Where a flexible supply line meets a hose reel, this part turns the flow through 90 degrees. It stays still while the reel turns. Heights count from the stem's axis, which crosses the inlet's axis at a right angle.

- Inlet: G1 male, for a union nut with a 60 degree cone seat 28.7 mm across.
- Outlet: a stem with a male M20 x 1 thread, 10 mm long, behind a flat collar 28 mm across with 24 mm spanner flats. An 18 x 1.5 O-ring lies in the thread's 18.6 mm relief, next to the collar.
- The reel's cap, 40 mm across, turns 6 mm in front of the collar's seat.
- 80 bar, tested at 120 bar; water up to 90 °C. Passage at least 13 mm. The line tugs with 100 N.
- 2,000 a year.

I make it from 40 mm round bar in 303. Turning and milling give both threads accurately, without casting tools.

The inlet's G1 thread is 18 mm long, on a body 36 mm tall. A 21 mm bore runs down from the cone seat and stops with about 4 mm of floor left. The stem's hole meets it from the side.

The stem's collar needs a flat seat, milled 16 mm from the inlet's axis. The flat ends at a height of 14.5 mm, which leaves the shoulder under the G1 thread round. That shoulder reaches 4 mm past the flat and clears the turning cap by 2 mm.

The gland round the O-ring is 21 mm across and 2 mm deep. The ring turns as the stem is screwed in, so a square edge would cut it. The mouth therefore opens at 20 degrees over 0.9 mm, with R0.2 edges. About 1 mm of flat remains under the collar's spanner flats, so metal still closes on metal.

CAD program (FreeCAD, mm):

```python
"""Swivel body. The G1 male inlet points along Z; the stem enters through the flat on +Y, which stops under the sealing shoulder."""

import FreeCAD as App
import Part
from FreeCAD import Vector
from math import radians, tan

FINE_PITCH = 1
G1 = 33.25
G1_PITCH = 2.309
PORT_SEAT_D = 28.7
NOSE_D = 28
BODY_D = 40
BODY_H = 36
BODY_FLAT = 16
PORT_L = 18
STEM_D = 20
GLAND_D = 21
GLAND_L = 2
GLAND_LEAD_L, GLAND_LEAD_ANGLE, GLAND_EDGE_R = 0.9, 20, 0.2  # the stem seal's lead-in, ISO 3601-2
GLAND_MOUTH_D = GLAND_D + 2 * GLAND_LEAD_L * tan(radians(GLAND_LEAD_ANGLE))
BODY_BORE, BODY_BORE_L, FLAT_TO = 21, 46, NOSE_D / 2 + 0.5
BODY_TAP_L, BODY_DRILL_L = 13, 15


def turned(*profile):
    """A solid round the Z axis from its (diameter, height) corners."""
    points = [Vector(d / 2, 0, z) for d, z in profile]
    face = Part.Face(Part.makePolygon(points + points[:1]))
    return face.revolve(Vector(0, 0, 0), Vector(0, 0, 1), 360)


def stud(d, pitch, length):
    """The (diameter, z) corners of a male thread on a shoulder at z = 0, with its relief and chamfer."""
    deep = round(0.7 * pitch, 1)
    root, relief = d - 2 * deep, round(1.5 * pitch)
    return [(0, 0), (root, 0), (root, relief), (d, relief), (d, length - deep), (root, length), (0, length)]


def circles(shape):
    """The circular edges of a shape."""
    return [e for e in shape.Edges if isinstance(e.Curve, Part.Circle)]


top = BODY_H / 2
body = Part.makeCylinder(BODY_D / 2, BODY_H, Vector(0, 0, -top))
body = body.makeChamfer(0.5, circles(body))
part = body.fuse(turned(*stud(G1, G1_PITCH, PORT_L)).translated(Vector(0, 0, top)))

seat_l = (PORT_SEAT_D - BODY_BORE) / 2 / tan(radians(60 / 2))
drill_point_l = BODY_BORE / 2 * tan(radians(20))
bore = turned(
    (0, 0),
    (PORT_SEAT_D, 0),
    (BODY_BORE, -seat_l),
    (BODY_BORE, -BODY_BORE_L),
    (0, -BODY_BORE_L - drill_point_l),
)
part = part.cut(bore.translated(Vector(0, 0, top + PORT_L)))

flat = Part.makeBox(BODY_D, BODY_D, BODY_H, Vector(-BODY_D / 2, BODY_FLAT, FLAT_TO - BODY_H))
gland = turned(
    (0, 0), (GLAND_MOUTH_D, 0), (GLAND_D, -GLAND_LEAD_L), (GLAND_D, -GLAND_L), (0, -GLAND_L)
)
gland = gland.rotated(Vector(0, 0, 0), Vector(1, 0, 0), -90).translated(Vector(0, BODY_FLAT, 0))
mouth, inward = Vector(0, BODY_FLAT, 0), Vector(0, -1, 0)
drill = Part.makeCylinder((STEM_D - FINE_PITCH) / 2, BODY_DRILL_L, mouth, inward)
tap = Part.makeCylinder(STEM_D / 2, BODY_TAP_L, mouth, inward)
part = part.cut(flat).cut(drill.fuse(tap)).cut(gland)

cones = [f for f in part.Faces if isinstance(f.Surface, Part.Cone)]
lead_in = max(cones, key=lambda f: f.CenterOfMass.y)
result = part.makeFillet(GLAND_EDGE_R, circles(lead_in))
Part.show(result)
```
